- The upper rear cover of an indoor robot, holding four ultrasonic sensors that watch behind it.
- Datum: floor level, midway between the drive wheels.
- It fills the body between other covers that end at 340 mm and an equipment bay that starts at 388 mm.
- The body's rear is an arc with a crease 195 mm out. At 200 mm height the arc reaches 347 mm back and the crease 309; at 405 mm, 341 and 295. From the crease it runs flat to the side panels, 240 mm out, whose edge is an arc of radius 460 mm reaching 249 mm back at 197 mm height.
- Sensors: M18 thread, 21 mm square flange 2 mm thick on a 1.3 mm seal, 22 mm nut behind. Centres 364 mm up, 31 and 93 mm either side, turned outward 4 and 12.5 degrees. Flanges must not stand proud.
- Mounting ribs are glued inside, 134 to 186 mm out.
- Knocks from trolleys; 20 a year.

A curved skin 480 mm wide at twenty a year suits vacuum forming: 3 mm ABS over one former, then trimmed and drilled. A mould for injection would never pay back.

The band runs from 341 to 387 mm, which leaves a 1 mm seam above and below, and wraps round both creases to the side panels.

To keep the flanges from standing proud I sink them in one shallow recess, about 240 × 34 mm. Its floor is an arc of radius 430 mm, so each sensor sits square on it and still points outward by its own angle. The floor lies 4 to 5 mm below the body's surface, against 3.3 mm for flange and seal.

The recess walls slope by 8.5 degrees so that the sheet releases, with radii of 3 mm at the lip and 1.8 mm at the floor. It ends about 120 mm out, short of the glued ribs. The 18.5 mm holes are drilled after forming, square to the floor.

The model, in FreeCAD:

```python
"""Sonar band."""

import math
import FreeCAD as App
import Part
from FreeCAD import Vector

Z = Vector(0, 0, 1)
SKIN_T, SEAM = 3, 1
SKIN_TOP = 387
HALF_WIDTH = 250
SKIN_Y = 240
BARREL_R, BARREL_Z, BARREL_HALF, BARREL_RIM = 460, 197, 239, 10
REAR_ROWS = ((25, 347, 304), (200, 347, 309), (405, 341, 295))  # height, reach of the tail, x of its crease
CREASE_Y = 195
DOOR_TOP = 340
SONAR_Y, SONAR_Z, SONAR_D, RECESS = (-93, -31, 31, 93), 364, 18, (240, 32)
RECESS_R = 430
RECESS_X = 338


def arc_radius(rise, half):
    """Of an arc of that rise over that half chord."""
    return (half**2 + rise**2) / (2 * rise)


def on_arc(apex, radius, y, z):
    """A place on the rear arc, and the way it looks out."""
    turn = math.asin(y / radius)
    return Vector(apex - radius * (1 - math.cos(turn)), y, z), Vector(math.cos(turn), math.sin(turn), 0)


SONARS = [on_arc(RECESS_X, RECESS_R, y, SONAR_Z) for y in SONAR_Y]


def barrel(z):
    """Half length of the side covers, over their rim."""
    return BARREL_HALF + BARREL_RIM - BARREL_R + math.sqrt(BARREL_R**2 - (z - BARREL_Z) ** 2)


def rear_body(wall=0):
    sections = []
    for z, reach, crease_x in REAR_ROWS:
        crease, edge = Vector(crease_x, CREASE_Y, z), Vector(barrel(z), SKIN_Y, z)
        way = (edge - crease).normalize()
        centre = Vector(reach - arc_radius(reach - crease_x, CREASE_Y), 0, z)
        m, n = (crease - centre).normalize(), way.cross(Z)
        a = crease - (m + n) * (wall / (1 + m.dot(n)))
        b = a + way * ((HALF_WIDTH - a.y) / way.y)
        front_right, front_left = Vector(100 + wall, -b.y, z), Vector(100 + wall, b.y, z)
        b_right, a_right = Vector(b.x, -b.y, z), Vector(a.x, -a.y, z)
        sections.append(Part.Wire([
            Part.LineSegment(front_right, b_right).toShape(),
            Part.LineSegment(b_right, a_right).toShape(),
            Part.Arc(a_right, Vector(reach - wall, 0, z), a).toShape(),
            Part.LineSegment(a, b).toShape(),
            Part.LineSegment(b, front_left).toShape(),
            Part.LineSegment(front_left, front_right).toShape(),
        ]))
    return Part.makeLoft(sections, True, False, False, 8)


def slot(x, length, height):
    """Upright slot outline across x, centred on the sonars."""
    r, c = height / 2, (length - height) / 2
    low_right, low_left = Vector(x, -c, SONAR_Z - r), Vector(x, c, SONAR_Z - r)
    top_left, top_right = Vector(x, c, SONAR_Z + r), Vector(x, -c, SONAR_Z + r)
    return Part.Wire([
        Part.LineSegment(low_right, low_left).toShape(),
        Part.Arc(low_left, Vector(x, c + r, SONAR_Z), top_left).toShape(),
        Part.LineSegment(top_left, top_right).toShape(),
        Part.Arc(top_right, Vector(x, -c - r, SONAR_Z), low_right).toShape(),
    ])


def sonar_recess(wall):
    outlines = [
        slot(x, RECESS[0] + grow + 2 * wall, RECESS[1] + grow + 2 * wall)
        for x, grow in ((RECESS_X - 28, -6), (RECESS_X + 12, 6))
    ]
    axis = Vector(RECESS_X - RECESS_R, 0, 300)
    # the cylinder's seam is turned away from the recess floor
    core = Part.makeCylinder(RECESS_R - wall, 120, axis).rotated(axis, Z, 180)
    return Part.makeLoft(outlines, True, True).cut(core).removeSplitter()


def band_room():
    return rear_body(SKIN_T).cut(sonar_recess(SKIN_T)).removeSplitter()


outside = rear_body().cut(sonar_recess(0)).removeSplitter()
lip = [
    edge
    for face in outside.Faces
    for wire in face.Wires
    if not wire.isSame(face.OuterWire)
    for edge in wire.Edges
]
outside = outside.makeFillet(SKIN_T, lip)
middle = Part.Vertex(Vector(RECESS_X, 0, SONAR_Z))
recess_floor = min(outside.Faces, key=lambda face: face.distToShape(middle)[0])
outside = outside.makeFillet(1.8, recess_floor.Edges)

band = Part.makeBox(
    250, 2 * SKIN_Y, SKIN_TOP - DOOR_TOP - SEAM, Vector(150, -SKIN_Y, DOOR_TOP + SEAM)
)
part = outside.common(band).cut(band_room())
for place, way in SONARS:
    part = part.cut(Part.makeCylinder((SONAR_D + 0.5) / 2, 10, place + way * 2, way * -1))

result = part.removeSplitter()
Part.show(result)
```
